A service hatch in a robot's rear wall needs a step for its seal to close into. This part sits between the wall and an inner frame, and sets the depth of that step.

Datum is the wall's outer face. The wall is 2 mm aluminium with an opening of 226 × 108 mm; its corners have a radius of 20 mm at one short side and 5 mm at the other. The inner frame, also 2 mm aluminium, measures 242 × 124 mm outside, with corners of 28 and 13 mm. Behind the wall, two hinge leaves, 3 mm thick, lie 2 mm beyond the frame's side with the 13 mm corners. The hatch is 2 mm thick and its face stands 0.7 mm proud. A hollow seal, 5 mm high, is stuck to its back and must be squeezed by about a quarter against the frame.

The wall leans 32° from upright and faces slightly up, with a long side of the opening lowest. Its foot stands on the robot's level deck, which runs in under the frame and clears it by 0.6 mm. Rain runs down the wall and into the step. Quantity: 100 a year.

The seal fixes the thickness. The hatch's back lies 1.3 mm behind the wall's face. A quarter off 5 mm leaves about 3.7 mm, so the frame must begin 5 mm behind the face. The wall takes 2 mm of that, and this ring takes the other 3 mm.

Its inside repeats the wall's opening, 226 × 108 mm with the same corners, so the step has a smooth side and the hatch has the same gap all the way in. Its outside repeats the frame. That leaves a ring 8 mm wide, whose outer edge takes a weld to both neighbours. Beside the hinge leaves only 2 mm is free, so there the bead is dressed down to 1.5 mm. Along the low side the deck clears the frame by only 0.6 mm, so there the weld between ring and frame is dressed flush before the wall goes onto the deck.

A folded flange would have to turn round 5 mm corners. A flat ring avoids that, and is simply laser-cut from 3 mm 5052, which welds to the sheets on either side. Rain stands in the low side of the step, up to 3 mm up the frame, so both welds must run unbroken round the outer edge, and the two seams that face the step are filled with sealant before painting.

The model, in CadQuery:

```python
"""Hatch rebate. z = 0 is the wall's back, 2 mm behind its outer face; the ring runs inward from there to z = -3."""

import cadquery as cq

HATCH_W, HATCH_H, HATCH_R, HATCH_GAP = 111, 52, 18, 2  # half width, half height, corner radius, gap all round
HATCH_REBATE = 3


def hatch_outline(grow):
    w, h = HATCH_W + grow, HATCH_H + grow
    return (
        cq.Workplane("XY")
        .rect(2 * w, 2 * h)
        .extrude(-HATCH_REBATE)
        .edges("|Z and <X")
        .fillet(HATCH_R + grow)
        .edges("|Z and >X")
        .fillet(3 + max(grow, 0))
    )


outside = hatch_outline(10)
inside = hatch_outline(HATCH_GAP)

result = outside.cut(inside)
```
